- Binds nine flat copper windings into the moving blade of an ironless linear motor.
- Datum: the front face of a cooled aluminium bar, 370 mm long. Its slot, 12.1 mm high and 21 mm deep, grips the blade's root with glue.
- Windings, wrapped in polyimide film: 38 mm wide, 12 mm thick, corner radius 17 mm, at 40 mm pitch, from 17 mm inside the slot to 84 mm outside. Each has two 1.12 mm tails, 6 mm apart, toward the slot's floor.
- On that floor lies a circuit board, 370 x 12 x 1.6 mm. It carries a thermistor 70 mm from the middle and the motor's leads in the last 20 mm of the same end; both stand 1.5 mm proud.
- Magnets leave a 14 mm gap; the gap's back wall is 88 mm from the datum.
- 900 N peak along the blade; windings reach 62 °C, cut-out at 70 °C.
- 24 a year.

The blade moves through a strong alternating field, so metal would drag with eddy currents. Epoxy insulates and bonds to the copper. I cast it under vacuum round the windings, against the board, which keeps air out of the narrow places; 24 a year need only a simple mould.

It is as thick as the windings, 12 mm, which leaves 1 mm to the magnets on each side. So no casting resin lies between the copper's end turns and the cheeks of the cooled slot; there the windings' polyimide film insulates them from the bar. The tip ends at 86 mm, 2 mm beyond the windings and 2 mm short of the back wall. Webs of 2 mm part the windings, whose cores stay open.

Small holes lead the tails to the board, and two recesses 1.5 mm deep clear the thermistor and the leads. Root and windings together bond over about 14,000 mm², so 900 N shears the glue at only 0.06 MPa.

The model, in build123d:

```python
"""X coil fin."""

from collections import namedtuple
from build123d import *

COIL_PITCH = 40
FIN_T = 12
FIN_ROOT = 21
WINDING_BUILD, WINDING_ROOT, TAIL_PITCH = 14, 17, 6
BOARD_T = 1.6
LEAD_POCKET = (20, 7, 8)
Motor = namedtuple("Motor", "length width spine magnet lip coils fin bar water turns wire amps")  # magnet: a pole's length and thickness; lip: of the yoke before it; bar: depth and height of the coil bar; water: its bore's place
MOTORS = {
    "X": Motor(840, 108, 22, (70, 5), 2, 9, 86, (35, 32), (22, 11), 105, 1.12, 7),  # 46 N/A
    "Y": Motor(780, 78, 30, (44, 7), 0, 6, 48, (46, 20), (12, 0), 160, 0.9, 4),  # 28 N/A, with the outer end turn between the magnets
}


def span(size, middle=0):
    return middle - size / 2, middle + size / 2


def coil_length(motor):
    return motor.coils * COIL_PITCH + 10


def winding_spots(motor):
    return [((k - (motor.coils - 1) / 2) * COIL_PITCH, 0) for k in range(motor.coils)]


CUT = Mode.SUBTRACT
PLANES = {"X": (Plane.YZ, 1), "Y": (Plane.XZ, -1), "Z": (Plane.XY, 1)}  # sketches are in (y, z), (x, z) and (x, y)


def block(xs, ys, zs, mode=Mode.ADD):
    with Locations((sum(xs) / 2, sum(ys) / 2, sum(zs) / 2)):
        Box(*(abs(b - a) for a, b in (xs, ys, zs)), mode=mode)


def rect(us, vs, radius=0):
    return [(us[0], vs[0], radius), (us[1], vs[0], radius), (us[1], vs[1], radius), (us[0], vs[1], radius)]


def sketch(plane, outline):
    """A polygon through (u, v), or (u, v, corner radius)."""
    with BuildSketch(plane) as profile:
        Polygon(*(p[:2] for p in outline), align=None)
        for u, v, radius in (p for p in outline if len(p) > 2 and p[2]):
            fillet(profile.vertices().sort_by_distance((u, v, 0))[0], radius)
    return profile.sketch


def prism(axis, outline, ends, mode=Mode.ADD):
    plane, sign = PLANES[axis]
    extrude(sketch(plane.offset(sign * min(ends)), outline), abs(ends[1] - ends[0]), dir=plane.z_dir * sign, mode=mode)


def boss(axis, d, ends, centres=((0, 0),), mode=Mode.ADD):
    plane, sign = PLANES[axis]
    with Locations(plane.offset(sign * sum(ends) / 2)), Locations(*centres):
        Cylinder(d / 2, abs(ends[1] - ends[0]), mode=mode)


def bore(axis, d, ends, centres=((0, 0),)):
    boss(axis, d, ends, centres, CUT)


def thermistor_x(motor):
    return winding_spots(motor)[-3][0] - COIL_PITCH / 4


def winding_rim(motor, inset=0):
    return rect(span(COIL_PITCH - 2 - 2 * inset), (inset - WINDING_ROOT, motor.fin - 2 - inset), WINDING_BUILD + 3 - inset)


motor = MOTORS["X"]

with BuildPart() as part:
    block(span(coil_length(motor)), (BOARD_T - FIN_ROOT, motor.fin), span(FIN_T))
    for room in (span(4, thermistor_x(motor)), span(2 * LEAD_POCKET[0], coil_length(motor) / 2)):
        block(room, (-FIN_ROOT, BOARD_T + 1.5 - FIN_ROOT), span(FIN_T), CUT)
    for middle, _ in winding_spots(motor):
        prism("Z", [(middle + x, *rest) for x, *rest in winding_rim(motor)], span(FIN_T), CUT)
        bore("Y", motor.wire, (-FIN_ROOT, 1 - WINDING_ROOT), [(x, 0) for x in span(TAIL_PITCH, middle)])

result = part.part
```
